A floor-standing laser cutter has a welded base whose lower compartment holds its computer and service devices. This part closes the compartment's underside and carries them. Datum: middle of the base, x across, y to the back.

- Opening between the base rails: 1,100 (x) by 1,200 mm (y).
- It lies on two lengthwise beams, 60 mm wide, centred at x = ±360, whose ends are welded to the rails.
- Four legs, 60 mm square, stand on those beams at y = -360 and +140 and are welded to them all round.
- Computer shelf: M4 screws on 430 x 320 mm, centred at (0, -380); it weighs 3 kg and carries the 14 kg computer.
- Three light devices: two M4 screws each, 56 mm apart along y, centred at (280, 500), (420, 500) and (470, 500).
- M5 earth point at (-505, 470).
- The shelf's and devices' screws go in from above; nobody can hold a nut below them.
- Dry indoor air. 100 a year.

The piece spans the base and carries one real load, the 14 kg computer on its 3 kg shelf. A flat S235 sheet, 2 mm thick, does it. The shelf's screws stand 115 mm from the beams' edges, so each side sees 85 N x 115 mm = 9,775 N mm over the shelf's 380 mm depth, about 39 MPa. Sag asks more of it: merely laid on the beams, 660 mm apart, a strip of that depth would sink 5 mm at the screws. Held flat on both beams by its welds, it sinks about 0.6 mm.

The sheet measures 1,088 x 1,188 mm, which leaves 6 mm to the rails all round, so that it drops in without fitting. A gap of 1 mm would be too little: a welded frame of this size can be 3 mm out, and the weld beads at the beams' ends reach about 4 mm in from the rails, just where the edge of so large a sheet would lie. The sheet is welded to the beams from below, in stitches along both edges of each. Four cut-outs of 74 mm square clear the legs by 7 mm on each side, room for their weld beads.

All holes are laser cut with the outline, so their pattern needs no marking out. Ten are 5.4 mm, for M4 clinch nuts pressed in from below; screws then go in from above alone. A plain 5.5 mm hole takes the earth screw, which has a loose nut below. Powder coat follows welding, with the ten nuts' threads plugged and a patch 15 mm across masked round the earth hole on top, since paint would insulate the earth tag.

The model, in CadQuery:

```python
"""Floor."""

import cadquery as cq

SIDES = (-1, 1)
CLEAR = {3: 3.4, 4: 4.5, 5: 5.5, 6: 6.6, 8: 9, 12: 13.5}
CLINCH_HOLE = {3: 4.2, 4: 5.4, 5: 6.4}
WIDTH = 1200
DEPTH = 1300
MID_Y = DEPTH / 2
SHEET = 2
BASE_W = 50
BEAM = 60
STRINGER_X = 360
LEG_Y = (290, 790)
BULKHEAD_X = (420, 470, 520)
SHELF_Y, SHELF_BOLTS = 270, (430, 320)
SERVICE_Y, SERVICE_BOLTS, DRAUGHT_AT, EARTH_STUD = 1150, 56, (280, 1150), (-505, 1120)


def grid(dx, dy, x=0, y=0):
    """The four corners of a bolt pattern."""
    return [(x + a * dx / 2, y + b * dy / 2) for a in SIDES for b in SIDES]


def service_bolts():
    return [(x, y + s * SERVICE_BOLTS / 2) for x, y in [*[(x, SERVICE_Y) for x in BULKHEAD_X[:2]], DRAUGHT_AT] for s in SIDES]


legs = (
    cq.Workplane("XY")
    .pushPoints([(s * STRINGER_X, y - MID_Y) for s in SIDES for y in LEG_Y])
    .rect(BEAM + 14, BEAM + 14)
    .extrude(SHEET)
    .edges("|Z")
    .fillet(4)
)

result = (
    cq.Workplane("XY")
    .rect(WIDTH - 2 * BASE_W - 12, DEPTH - 2 * BASE_W - 12)  # 6 clear of the rails all round, for their weld beads
    .extrude(SHEET)
    .edges("|Z")
    .fillet(5)
    .cut(legs)
    .faces(">Z")
    .workplane(origin=(0, 0, SHEET))
    .pushPoints(grid(*SHELF_BOLTS, y=SHELF_Y - MID_Y) + [(x, y - MID_Y) for x, y in service_bolts()])
    .hole(CLINCH_HOLE[4])
    .pushPoints([(EARTH_STUD[0], EARTH_STUD[1] - MID_Y)])
    .hole(CLEAR[5])
)
```
